Users set the bypass flow of a water chiller with a knob; this stem does the throttling. The setting must hold by itself. The water is deionized, up to 3 bar, 10 to 35 °C, and may touch neither copper nor brass. Grease must stay out of it.

The valve body, measured from the panel's inner face, forward positive:
- M12 × 1 internal thread from 0 to 11, core 11 mm
- 10 mm bore from −3.3 to −30
- seat edge, 7 mm diameter, at −30.9
- outlet port in the bore's side, from −19 to −29

An O-ring 7.5 × 1.5 seals the stem in the bore. A nut in front, with its inner floor at 15 and a 6.4 mm hole, must stop the stem after 4 mm of opening. The knob's hub has a bore of 6.05 narrowing to 5.9 mm and, when shut, covers 24 to 32. Make 1,500 a year.

From rear to front the stem throttles, seals, holds and is turned, and each job gets its own diameter.

A cone from 5 to 8 mm closes on the 7 mm seat edge. In front of it an 8 mm neck leaves a 1 mm ring of space in the bore, through which water reaches the side port. The O-ring sits in a 7.6 mm groove; the gap of 1.2 mm squeezes its 1.5 mm cord by 20 %. The thread lies in front of the ring, so its grease never meets the water.

Water pushes with 0.3 × π/4 × 10² = 24 N. The M12 × 1 thread rises at only 1.6°, so that can't turn it and the setting holds. The thread's front shoulder, at 11 mm when shut, meets the nut after 4 mm, or four turns.

The 6 mm spindle is knurled to bite into the knob. The stem is turned from stainless 304 bar; cone, groove and thread are cut in one chucking, so they run true.

The part in CadQuery (millimetres):

```python
"""Valve stem."""

from math import radians, tan
import cadquery as cq

VALVE_BORE = 10
VALVE_SEAT = 7
SPINDLE_D = 6
SPINDLE_END = 32
SEAL_Z = -11


def turned(profile):
    """Revolves diameters and heights about an upright axis."""
    points = [(0, profile[0][1]), *[(d / 2, z) for d, z in profile], (0, profile[-1][1])]
    return cq.Workplane("XZ").polyline(points).close().revolve(360, (0, 0, 0), (0, 1, 0))


VALVE_FLOOR = -30
SEAT_Z = VALVE_FLOOR - (VALVE_BORE - VALVE_SEAT) / 2 / tan(radians(59))
STEM_COLLAR = 1, 11  # the M12 x 1 thread, as it stands when shut
STEM_OUTSIDE = [
    (VALVE_SEAT - 2, SEAT_Z - 2),
    (8, SEAT_Z + 1),
    (8, SEAL_Z - 4),
    (VALVE_BORE - 0.1, SEAL_Z - 3),
    (VALVE_BORE - 0.1, SEAL_Z - 1),
    (7.6, SEAL_Z - 1),
    (7.6, SEAL_Z + 1),
    (VALVE_BORE - 0.1, SEAL_Z + 1),
    (VALVE_BORE - 0.1, STEM_COLLAR[0]),
    (12, STEM_COLLAR[0] + 1),
    (12, STEM_COLLAR[1]),
    (SPINDLE_D, STEM_COLLAR[1]),
    (SPINDLE_D, SPINDLE_END - 0.5),
    (SPINDLE_D - 1, SPINDLE_END),
]

result = turned(STEM_OUTSIDE)
```
